On top of a drone's thin plastic cover stands a leaning chute. Its flat bracket rests on two feet, left and right; this is the left one.

- Datum: the cover's flat top, z = 0, on the drone's axis; x forward, y left, mm.
- M3 screws go down through the foot and the cover into posts at (6,31) and (31,28).
- The bracket's underside slopes, rising 40° toward the front, and passes through (18.9, 31, 15.8). An M3 screw goes in there, square to the slope, and is undone often.
- The bracket pushes down the slope, rearward, with up to 14 N.
- Sun and air to 45 °C; five a year.

With 14 N down the slope, about 11 N acts level at 15.8 mm height, and 9 N presses down 12.9 mm ahead of the rear screw. Over the 25 mm between the screws that lifts the front one with only (11 × 15.8 − 9 × 12.9) / 25, about 2 N, so the foot can be a light print. PETG keeps its shape in a hot, sunlit place, and the foot prints on its sole without supports.

It is a wedge 12 mm wide, from x = 11 to 27, cut off at 40° to give the bracket a flat seat about 21 mm long. A 5 mm toe at each end takes a screw, clear of the wedge, so that both are driven straight down from above. The front toe is set 3 mm inward to meet its post.

The bracket's screw would soon wear out a thread in plastic. A 4 mm hole, 7 mm deep and square to the slope, therefore takes a melted-in metal insert.

The part in CadQuery (millimetres):

```python
"""Left foot. A wedge on the crown, z = 0, screwed down through a toe at each end."""

import math
import cadquery as cq

M3_CLEAR = 3.4
ARM_Z = 126
ARM_T = 5
MOTOR_Z = ARM_Z + ARM_T
PLATE_T = 2
UPPER_TOP = MOTOR_Z + PLATE_T
TOWER_H = 35
CROWN_POST_H = 26
AVIONICS_Z = UPPER_TOP + TOWER_H
AVIONICS_TOP = AVIONICS_Z + PLATE_T
CROWN_T = 1
CROWN_Z = AVIONICS_TOP + CROWN_POST_H
RING_AT = (53, 237.5)
LEAN = 40
RING_T = 6
BRACKET_REACH = 42
FOOT_Y = 31
FOOT_W, FOOT_X, TOE_T, TOE_L = 12, (11, 27), 5, 9
TOE_SCREWS = [(6, FOOT_Y), (31, FOOT_Y - 3)]  # of the left foot


def sin(degrees):
    return math.sin(math.radians(degrees))


def cos(degrees):
    return math.cos(math.radians(degrees))


CROWN_TOP = CROWN_Z + CROWN_T
CHUTE_UP, CHUTE_OUT = cq.Vector(-sin(LEAN), 0, cos(LEAN)), cq.Vector(cos(LEAN), 0, sin(LEAN))
LOW_RING = cq.Vector(RING_AT[0], 0, RING_AT[1])
BRACKET_ORIGIN = LOW_RING + CHUTE_UP * (RING_T / 2)
FOOT_SEAT = BRACKET_ORIGIN - CHUTE_OUT * BRACKET_REACH

seat, heel, front_y = cq.Vector(FOOT_SEAT.x, FOOT_Y, FOOT_SEAT.z - CROWN_TOP), FOOT_X[0] - TOE_L, TOE_SCREWS[1][1]
slope = [(x, seat.z + (x - seat.x) * sin(LEAN) / cos(LEAN)) for x in FOOT_X]

wedge = (
    cq.Workplane("XZ", origin=(0, FOOT_Y, 0))
    .polyline([(heel, 0), (FOOT_X[1], 0), slope[1], slope[0], (FOOT_X[0] - 1, TOE_T), (heel, TOE_T)])
    .close()
    .extrude(FOOT_W / 2, both=True)
)
toe = (
    cq.Workplane("XY", origin=(FOOT_X[1], front_y, 0))
    .rect(2 * TOE_L, 10)
    .extrude(TOE_T)
    .edges("|Z")
    .fillet(3)
)
toe_holes = cq.Workplane("XY").pushPoints(TOE_SCREWS).circle(M3_CLEAR / 2).extrude(TOE_T)
seat_hole = cq.Workplane(cq.Plane(origin=seat, normal=CHUTE_UP * -1)).circle(4 / 2).extrude(7)

result = wedge.union(toe).cut(toe_holes).cut(seat_hole)
```
